- Shares a drone's battery current among four motors and three converters. One plate serves each pole; they are stacked 14 mm apart.
- Current: 206 A in hover and 615 A for seconds at the feed; 52 A and 155 A at each motor.
- Datum: the stack's centre. Insulating posts with M5 screws at (±24, 0) and (0, ±24).
- Upper plate's terminals, 45 mm out: M8 feed at 79 degrees; M6 at 34, 124, 214 and 304 (motors) and at 169, 259 and 349 (converters).
- The lower plate's terminals are the mirror image of these, left to right, and must be reached with a key from above.
- Terminals are screwed from above into captive threads.
- Free radius: 63 mm.
- Damp air and vibration; 200 a year.

Because the lower terminals mirror the upper ones, one plate turned upside down serves the other pole. That leaves a single cut shape; only the nuts go in from opposite faces.

It is 3 mm copper. The feed ear, 24 mm wide, has 72 mm²: 206 A is 2.9 A/mm², and 615 A for seconds is 8.5. The seven other ears are 20 mm wide.

A disc of 33 mm radius joins them and carries four 5.5 mm holes for the posts. Cutting the rim into ears gives access: every lower screw's axis lies at least 4.8 mm outside the ears above, and a 5 mm hexagon key goes down between.

Copper is too soft and thin for good threads, so the ears have 8.7 and 10.5 mm holes for pressed-in steel nuts. The outline is laser-cut and the nut holes are drilled to size. Tin plating keeps the contacts from tarnishing.

The part in OpenSCAD (millimetres):

```openscad
// Bus plate.

$fn = 96;

CLEAR_5 = 5.5;
BUS_T = 3;
BUS_R = 33;
BUS_ARM = 20;
BUS_LUG_R = 45;
BUS_POSTS = [[24, 0], [-24, 0], [0, 24], [0, -24]];
BUS_TWIST = 11;  // the minus plate lies upside down, so that a key reaches its screws between the ears of the plus plate
ARM_EARS = [45, 135, 225, 315];
FEED_EAR = 90;
TAP_EARS = [270, 0, 180];  // the taps feed the payload's converter and the two flight converters
CLINCH_6 = 8.7;  // self-clinching nuts: shank
CLINCH_8 = 10.5;

BUS_EARS = [for (angle = concat(ARM_EARS, [FEED_EAR], TAP_EARS))
    [angle - BUS_TWIST, angle == FEED_EAR ? 8 : 6]];  // angle and thread

eps = 0.01;

module ear(thread) {
    width = BUS_ARM + 2 * (thread - 6);
    hull() {
        circle(d = width);
        translate([BUS_LUG_R, 0]) circle(d = width);
    }
}

difference() {
    linear_extrude(BUS_T) {
        circle(BUS_R);
        for (e = BUS_EARS)
            rotate(e[0]) ear(e[1]);
    }
    for (e = BUS_EARS)
        rotate(e[0])
            translate([BUS_LUG_R, 0, -eps])
                cylinder(d = e[1] == 8 ? CLINCH_8 : CLINCH_6, h = BUS_T + 2 * eps);
    for (at = BUS_POSTS)
        translate([at[0], at[1], -eps])
            cylinder(d = CLEAR_5, h = BUS_T + 2 * eps);
}
```
